A hardened servo pinion must turn on a fixed steel pin with hardly any play, because play here shows at the steering.

- Pin: hardened and ground, 1.995 mm.
- Pinion: bore ground to 3.00 mm, 6.2 mm long. Datum: its lower end, z = 0.
- Another gear on the same pin turns faster and in its own time just below. It must rub on this part and not on the pinion, with its face at z = -0.1.
- The upper end is level with the pinion's, z = 6.2.
- Load: 355 N across the pin at stall, for seconds, centred along the bore. Up to 360 rpm when lightly loaded.
- The pinion, of 2.75 mm pitch radius, drives a gear of 7.75 mm pitch radius; play here may add no more than 0.2° there. A wheel of 7 mm pitch radius, fixed to the pinion, is driven on the opposite side of the pin.
- Grease for life. 10,000 needed yearly.

Steel on steel with a 0.01 mm gap would be at the mercy of its grease, so the sleeve is phosphor bronze, turned and reamed.

Its outside is 3.03 mm, 0.03 mm tight in the pinion. Pressing closes the bore, so the bore is sized to 2.005 mm afterwards. On the pin that leaves 0.010 mm, which at 7.75 mm radius is 0.07° of direct play. The pinion also rocks about the wheel's driven teeth, 7 mm beyond the pin, which makes it 0.07 × (7 + 2.75) / 7 = 0.10°; with tolerances I expect about 0.16°.

The length is 6.3 mm, so the sleeve stands 0.1 mm proud and offers the gear below a bronze thrust face. Less the two 0.1 mm chamfers, 6.1 mm bears on the pin: 355 / (2 × 6.1) = 29 MPa. This peak comes at stall, when the sleeve isn't turning. The chamfers at both ends, inside and out, lead the sleeve into the pinion and onto the pin.

The part in CadQuery (millimetres):

```python
"""Gear bush. Its lower end is at z = 0 here, which is z = -0.1 from the brief's datum."""

import cadquery as cq

Z_FIRST = 23.9
FIRST_PINION_L = 2.8
Z_THIRD = 26.8
THIRD_PINION_L = 6.2
BORE_CHAMFER = 0.1
GEAR_BUSH_D, GEAR_BUSH_PRESS, GEAR_BUSH_BORE = 3, 0.03, 2.005  # its bore is sized after pressing
Z_GEAR_BUSH = Z_FIRST + FIRST_PINION_L  # it stands proud of the pinion, as a thrust face for the gear below
GEAR_BUSH_L = Z_THIRD + THIRD_PINION_L - Z_GEAR_BUSH

result = (
    cq.Workplane("XY")
    .circle((GEAR_BUSH_D + GEAR_BUSH_PRESS) / 2)
    .circle(GEAR_BUSH_BORE / 2)
    .extrude(GEAR_BUSH_L)
    .edges("%CIRCLE")
    .chamfer(BORE_CHAMFER)
)
```
